A 4 mm steel shaft, turning at 10,000 rpm, leaves a model boat's hull through this part. It carries the shaft's bearings and holds their grease.

Measured forward along the shaft from a universal joint's centre:
- The joint's yoke ends at 17 mm and needs 0.2 mm of play.
- Two flanged bronze bushes, 4 x 7 x 6 mm with a flange 8 mm across and 1 mm thick, one at each end. The forward flange ends at 133 mm, against a lip seal.
- From 124 mm forward, a gear case's socket grips the outside at 8 mm diameter.
- The hull's hole is 10 mm, and epoxy will fill the gap.
- Grease comes in from above through a 4 mm brass pipe at 121 mm, soldered on.

The joint passes on no side load, but a gear wheel centred at 140.5 mm pushes the shaft sideways with up to 22 N. The aft end stands in fresh water. Yearly need: 1,500.

Two bores must share one axis, a pipe must be soldered on, and one end lives in water. Free-cutting brass, C360, turned from bar, answers all three.

The joint's yoke, its play and the bush's flange put the aft end at 18.2 mm. The forward flange puts the other end at 132 mm, so the tube is 113.8 mm long. Outside it is 8 mm, as the socket asks.

The main bore is 6 mm, which leaves 1 mm of grease all round the shaft. Each end is opened to 7 mm for a depth of 6 mm to seat a bush. That still leaves a 0.5 mm wall. The gear wheel loads the forward bush with about 24 N, only 0.7 MPa on its 7 × 5 mm seat.

With the bushes about 109 mm apart, a 4 mm steel shaft whirls at roughly 39,000 rpm, far above its running speed, so no middle bearing is needed. A 4.1 mm hole through the upper wall, 102.8 mm from the aft end, takes the grease pipe.

The model, in FreeCAD:

```python
"""Shaft tube. z runs forward from its aft end, which lies 18.2 mm forward of the joint's centre; x points up, to the grease pipe."""

import FreeCAD as App
import Part
from FreeCAD import Vector

GLUE = 0.1                            # room for solder, on the grease pipe's diameter
BUSH_D = 7
BUSH_LENGTH = 6
FLANGE = 1
END_PLAY = 0.2
YOKE_LENGTH = 17
TUBE_D, TUBE_BORE, TUBE = 8, 6, (YOKE_LENGTH + END_PLAY + FLANGE, 132)
OILER_AT = 121
OILER_D = 4
OUTWARD = App.Rotation(Vector(0, 1, 0), 90)     # turns the grease pipe's hole to lie along x


def reamed(blank, holes):
    """A blank with the holes that are drilled afterwards: (place, diameter, depth)."""
    part = blank
    for place, d, depth in holes:
        # the drill also reaches outward, clear of the blank's surface
        drill = Part.makeCylinder(d / 2, 2 * depth, Vector(0, 0, -depth))
        part = part.cut(drill.transformed(place.toMatrix()))
    return part


OILER_HOLE = (App.Placement(Vector(TUBE_D / 2, 0, OILER_AT - TUBE[0]), OUTWARD), OILER_D + GLUE, TUBE_D / 2)

tube = Part.makeCylinder(TUBE_D / 2, TUBE[1] - TUBE[0])
tube = tube.cut(Part.makeCylinder(TUBE_BORE / 2, TUBE[1] - TUBE[0]))
for z in (0, TUBE[1] - TUBE[0]):      # H7 seats for the bushes
    tube = tube.cut(Part.makeCylinder(BUSH_D / 2, 2 * BUSH_LENGTH, Vector(0, 0, z - BUSH_LENGTH)))

result = reamed(tube, [OILER_HOLE])
Part.show(result)
```
